- Keeps fingers away from a motor's fan where the cooling air comes out.
- The motor's end shield has a flat rear face, a ring Ø98 to Ø116, and is held on by four M4 screws on Ø108, on the diagonals.
- A square cowl surrounds the shield: 116.2 mm inside, with 28.1 mm corner radii. Air escapes forwards through its four corners, each up to 12.5 mm deep beyond the shield.
- The blades begin 19 mm behind the shield's face.
- ISO 13857 allows slots up to 6 mm wide from 10 mm away, and up to 4 mm from 2 mm.
- A brake sits in the Ø98 recess, and its two sleeved leads pass forwards through one corner.
- Needed: 600 a year.

At 19 mm from the blades, gaps up to 6 mm are safe, so each 12.5 mm corner needs only one dividing bar. A curved hoop in each corner does it. It leaves a slot of 5.5 mm next to the shield and about 4.8 mm between hoop and cowl. The bar is 2 mm wide, so most of the corner stays open to the air.

All four hoops belong to one flat ring, 98 mm inside like the shield's face and 115 mm outside. The shield's own screws clamp it through 4.5 mm holes, so it needs no fasteners of its own.

The ring is 1 mm smaller outside than the shield, so that it can't catch the cowl as it slides on. At 116 mm it would have only 0.1 mm a side inside the cowl's flats, while its holes let it sit 0.25 mm off centre and paint thickens its edge. At 115 mm it has 0.6 mm a side, which leaves 0.35 mm for paint when it sits fully off centre.

It is laser-cut from 1.9 mm DC01 sheet with no bends. The edges are tumbled because the brake's leads pass through one of the slots, and then it is painted.

CAD program (FreeCAD, mm):

```python
"""Outlet guard."""

import math

import FreeCAD as App
import Part
from FreeCAD import Vector

CLEAR = {3: 3.4, 4: 4.5, 5: 5.5, 6: 6.6, 8: 9, 10: 11}  # ISO 273
COWL_SHEET = 1.9
GUARD_D = 115  # under the shield's 116, so that it clears the cowl when off centre and painted
FRAME_SCREW_CIRCLE = 108
BRAKE_RECESS_D = 98
OUTLET_SLOT, OUTLET_R, OUTLET_ARC, OUTLET_BAR = 5.5, 61, 28, 2  # ISO 13857: slots to 6 wide, 10 or more from the blades

Z = Vector(0, 0, 1)


def spaced(angles):
    """A list of angles, or a count of them evenly spaced from +x."""
    return [360 * k / angles for k in range(angles)] if isinstance(angles, int) else angles


def on_circle(d, angles):
    """Places on a hole circle."""
    return [App.Rotation(Z, a).multVec(Vector(d / 2, 0, 0)) for a in spaced(angles)]


def between(count):
    """Evenly spaced angles that straddle the x axis."""
    return [360 * (k + 0.5) / count for k in range(count)]


def slot_arc(angle, width):
    """A round-ended slot along the outlet circle, centred on an angle."""
    half = math.radians(OUTLET_ARC / 2)
    inner, outer = OUTLET_R - width / 2, OUTLET_R + width / 2
    c, s = math.cos(half), math.sin(half)
    tip = Vector(OUTLET_R * c - width / 2 * s, OUTLET_R * s + width / 2 * c, 0)
    inner_start, inner_end = Vector(inner * c, -inner * s, 0), Vector(inner * c, inner * s, 0)
    outer_start, outer_end = Vector(outer * c, -outer * s, 0), Vector(outer * c, outer * s, 0)
    wire = Part.Wire([
        Part.Arc(outer_start, Vector(outer, 0, 0), outer_end).toShape(),
        Part.Arc(outer_end, tip, inner_end).toShape(),
        Part.Arc(inner_end, Vector(inner, 0, 0), inner_start).toShape(),
        Part.Arc(inner_start, Vector(tip.x, -tip.y, 0), outer_start).toShape(),
    ])
    return Part.Face(wire).extrude(Vector(0, 0, COWL_SHEET)).rotated(Vector(), Z, angle)


hoops = between(4)

# The disc's seam is turned under the first hoop
guard = Part.makeCylinder(GUARD_D / 2, COWL_SHEET).rotated(Vector(), Z, hoops[0])
guard = guard.multiFuse([slot_arc(angle, OUTLET_SLOT + 2 * OUTLET_BAR) for angle in hoops]).removeSplitter()

guard = guard.cut(Part.makeCylinder(BRAKE_RECESS_D / 2, COWL_SHEET))
for angle in hoops:
    guard = guard.cut(slot_arc(angle, OUTLET_SLOT))
for place in on_circle(FRAME_SCREW_CIRCLE, between(4)):
    guard = guard.cut(Part.makeCylinder(CLEAR[4] / 2, COWL_SHEET, place))

result = guard.removeSplitter()
Part.show(result)
```
